A sewer crawler raises its camera with a motor-driven screw, and this housing keeps the motor dry and carries the rear pivots of the lift. Take its front face and the lid that it stands on as datum. The motor, 22 mm across and 76 long, lies 39 above the lid with a 10 mm pilot and M2 threads on a 17 mm circle; a bearing block with a 26 mm seat closes the front. A 10 mm pivot shaft in flanged bushes, 12 mm outside with 1 mm flanges, crosses 49 behind and 10 above, between cranks 38.8 apart. Two upper links turn on M5 shoulder screws 81 behind and 28 above, against faces 68 apart. The motor's plug needs a 15 mm way down through the lid, 81 behind. Four M4 screws come up through the lid, 16 apart across, 13 and 66 behind, and enter by 7; four M3 screws hold the bearing block, 28 apart across and 27 in height about the motor's axis, and enter by 6. The rear face takes two M3 screws for accessories, 26 apart and 53 above, and the top one M3 screw for a cable clip, 57 behind and 7 to the right of the middle. The shaft loads it with 1,100 N and the links with 350 N, under up to 3 m of water; 200 a year.

The housing is milled from one billet of 6061, so motor seat and pivots share one stiff piece with no joint to leak between them.

The body is 36 mm wide: with two 1 mm flanges it leaves 0.4 mm beside each crank. Cheeks reach out to 68 mm only at the upper links' pivot, so the cranks swing freely ahead of them.

A 23 mm bore enters from the rear and stops 4 mm short of the front face. The motor goes in that way, and its screws come from the front, through that wall and a 2 mm spigot that centres the bearing block. The bore leaves 6.5 mm at each side. Its mouth has an M24 × 1 thread for a sealed cap. The 15 mm cable way rises from the foot into the bore at the motor's rear end. The shaft's 12 mm hole runs 11.5 mm below the bore, so it never opens the dry room.

CAD program (FreeCAD, mm):

```python
"""Lift housing. x is to the right, y forward, z up from the lid; the front face lies at y = -35.

The heights in UPPER_PIVOT, LOWER_PIVOT and SCREW_Z count from the ground, with the lid's top at LID_Z.
"""

import math
import FreeCAD as App
import Part
from FreeCAD import Vector

PITCH = {2: 0.4, 2.5: 0.45, 3: 0.5, 4: 0.7, 5: 0.8, 6: 1, 8: 1.25, 10: 1}  # ISO metric coarse; M10 is fine
TAP_DRILL = {2: 1.6, 2.5: 2.05, 3: 2.5, 4: 3.3, 5: 4.2, 6: 5, 8: 6.8, 10: 9}
CLEARANCE = {2: 2.4, 2.5: 2.9, 3: 3.4, 4: 4.5, 5: 5.5, 6: 6.6, 8: 9}  # ISO 273 medium
DRILL_POINT = 140
BEARINGS = {6000: (10, 26, 8), 6004: (20, 42, 12), 6800: (10, 19, 5), 6902: (15, 28, 7), 6904: (20, 37, 9)}
LEAD = 0.3  # lead-in of bores and shaft ends
PILOT_PLAY = 0.06  # off a locating spigot
AXLE_Z = 222
BODY_TOP = 46
LID_T = 9
LID_Z = AXLE_Z + BODY_TOP + LID_T
FINE_PITCH = 1
UPPER_PIVOT, LOWER_PIVOT = (-116, 305), (-84, 287)
LINK_W = 16
LINK_X = 35
PIVOT_M = 5
PIVOT_THREAD = 6
BUSH_FLANGE = 1
PIVOT_SHAFT = 10
TOWER_W, TOWER_H, TOWER_REAR, TOWER_FRONT, TOWER_EDGE, SCREW_Z = 36, 59, -132, -35, 2.5, 316
CHEEK_FOOT = 20
TOWER_STUDS = [(x, 53) for x in (-13, 13)]  # screws that blank the mounting holes for accessories
CAP_M = 24
CAP_MOUTH = 25
CAP_THREAD = (2, 6)
TOWER_BORE, TOWER_WALL, TOWER_SPIGOT, TOWER_WIRE, TOWER_WIRE_Y = 23, 4, 2, 15, -116  # the motor's plug passes the wire hole
TOWER_SCREWS = [(x, y) for x in (-8, 8) for y in (-101, -48)]
LIFT_MOTOR_PCD = 17
LIFT_MOTOR_PILOT = 10
NOSE_SCREWS = [(x, z) for x in (-14, 14) for z in (-13.5, 13.5)]
GUARD_SCREWS = 7
LEAD_CLIP_Y = -92
CARRIER_W = 2 * (LINK_X - BUSH_FLANGE)
X, Y, Z = Vector(1, 0, 0), Vector(0, 1, 0), Vector(0, 0, 1)


def polar(radius, angle, centre=(0, 0)):
    return centre[0] + radius * math.cos(math.radians(angle)), centre[1] + radius * math.sin(math.radians(angle))


def bolt_circle(diameter, count, start=45, centre=(0, 0)):
    return [polar(diameter / 2, start + 360 * k / count, centre) for k in range(count)]


def right_face(x):
    """Looks to the right; its own x runs forward and its y up."""
    return App.Placement(Vector(x, 0, 0), App.Rotation(Y, Z, X, "ZXY"))


def left_face(x):
    """Looks to the left; its own x runs forward and its y down."""
    return App.Placement(Vector(x, 0, 0), App.Rotation(Y, -Z, -X, "ZXY"))


def rear_face(y):
    return App.Placement(Vector(0, y, 0), App.Rotation(X, Z, -Y, "ZXY"))


def front_face(y):
    """Looks forward; its own y runs down."""
    return App.Placement(Vector(0, y, 0), App.Rotation(X, -Z, Y, "ZXY"))


def top_face(z):
    return App.Placement(Vector(0, 0, z), App.Rotation())


def under_face(z):
    """Looks down; its own y runs back."""
    return App.Placement(Vector(0, 0, z), App.Rotation(X, -Y, -Z, "ZXY"))


def on(plane, points):
    """Places on a face, by the piece's two other coordinates, each looking out of the face."""
    flip = 1 if plane.Rotation.multVec(Y).dot(Vector(1, 1, 1)) > 0 else -1
    return [plane * App.Placement(Vector(u, flip * v, 0), App.Rotation()) for u, v in points]


def hole(places, *steps):
    """Tools for a round hole at each place, through (diameter, depth) corners from its mouth down."""
    outline = [Vector(0, 0, 0)] + [Vector(d / 2, 0, -depth) for d, depth in steps]
    if outline[-1].x > 0:
        outline.append(Vector(0, 0, outline[-1].z))
    profile = Part.Face(Part.makePolygon(outline + [outline[0]]))
    tool = profile.revolve(Vector(0, 0, 0), Z, 360)
    return [tool.transformed(at.toMatrix()) for at in places]


def drill_tip(d):
    return d / 2 / math.tan(math.radians(DRILL_POINT / 2))


def drilled(places, d, depth):
    return hole(places, (d, 0), (d, depth))


def seat(places, d, depth, *deeper):
    """A bore with a lead-in, and further (diameter, depth) steps below it."""
    steps = [(d + 2 * LEAD, 0), (d, LEAD), (d, depth)]
    for diameter, down in deeper:
        steps += [(diameter, steps[-1][1]), (diameter, down)]
    return hole(places, *steps)


def tapped(places, m, reach):
    """A thread for a screw that enters by reach; its core hole is blind."""
    depth, core = reach + 2 * PITCH[m], TAP_DRILL[m]
    end = [(core, depth + 2 * PITCH[m]), (0, depth + 2 * PITCH[m] + drill_tip(core))]
    return hole(places, (m, 0), (m, depth), (core, depth), *end)


SCREW_H = SCREW_Z - LID_Z  # the screw's axis above the lid
LIFT_MOTOR_Y = TOWER_FRONT - TOWER_WALL
PIVOT_SHAFT_BUSH = PIVOT_SHAFT + 2


def make_lift_housing():
    rear, front, half = rear_face(TOWER_REAR), front_face(TOWER_FRONT), CARRIER_W / 2
    nose = front_face(TOWER_FRONT + TOWER_SPIGOT)
    pivot, axis = (UPPER_PIVOT[0], UPPER_PIVOT[1] - LID_Z), [(0, SCREW_H)]

    side = TOWER_W / 2
    section = [
        (-side, 0),
        (side, 0),
        (side, TOWER_H - TOWER_EDGE),
        (side - TOWER_EDGE, TOWER_H),
        (-side + TOWER_EDGE, TOWER_H),
        (-side, TOWER_H - TOWER_EDGE),
        (-side, 0),
    ]
    tower = Part.Face(Part.makePolygon([Vector(x, TOWER_REAR, z) for x, z in section]))
    tower = tower.extrude(Y * (TOWER_FRONT - TOWER_REAR))

    # cheeks for the upper links
    eye = Part.makeCylinder(LINK_W / 2, CARRIER_W, Vector(-half, *pivot), X)
    foot = [
        (pivot[0] - CHEEK_FOOT / 2, 0),
        (pivot[0] + CHEEK_FOOT / 2, 0),
        polar(LINK_W / 2, 10, pivot),
        polar(LINK_W / 2, 170, pivot),
        (pivot[0] - CHEEK_FOOT / 2, 0),
    ]
    cheeks = Part.Face(Part.makePolygon([Vector(-half, y, z) for y, z in foot])).extrude(X * CARRIER_W)
    cheeks = cheeks.fuse(eye).removeSplitter()

    spigot = Part.makeCylinder((BEARINGS[6000][1] - PILOT_PLAY) / 2, TOWER_SPIGOT, Vector(0, TOWER_FRONT, SCREW_H), Y)
    rim = [e for e in spigot.Edges if e.BoundBox.YMin > TOWER_FRONT + TOWER_SPIGOT / 2]
    spigot = spigot.makeChamfer(LEAD, rim)

    housing = tower.multiFuse([cheeks, spigot]).removeSplitter()
    for tools in (
        seat(on(rear, axis), CAP_MOUTH, CAP_THREAD[0], (CAP_M, CAP_THREAD[1] + 2 * FINE_PITCH), (TOWER_BORE, LIFT_MOTOR_Y - TOWER_REAR)),
        drilled(on(nose, axis), LIFT_MOTOR_PILOT, TOWER_SPIGOT + TOWER_WALL),
        drilled(on(nose, bolt_circle(LIFT_MOTOR_PCD, 4, centre=axis[0])), CLEARANCE[2], TOWER_SPIGOT + TOWER_WALL),
        tapped(on(front, [(x, SCREW_H + z) for x, z in NOSE_SCREWS]), 3, 6),
        drilled(on(right_face(TOWER_W / 2), [(LOWER_PIVOT[0], LOWER_PIVOT[1] - LID_Z)]), PIVOT_SHAFT_BUSH, TOWER_W),
        tapped(on(right_face(half), [pivot]) + on(left_face(-half), [pivot]), PIVOT_M, PIVOT_THREAD),
        tapped(on(under_face(0), TOWER_SCREWS), 4, 7),
        drilled(on(under_face(0), [(0, TOWER_WIRE_Y)]), TOWER_WIRE, SCREW_H),
        tapped(on(rear, TOWER_STUDS), 3, 6),
        tapped(on(top_face(TOWER_H), [(GUARD_SCREWS, LEAD_CLIP_Y)]), 3, 4),
    ):
        housing = housing.cut(tools)
    return housing.removeSplitter()


result = make_lift_housing()
Part.show(result)
```
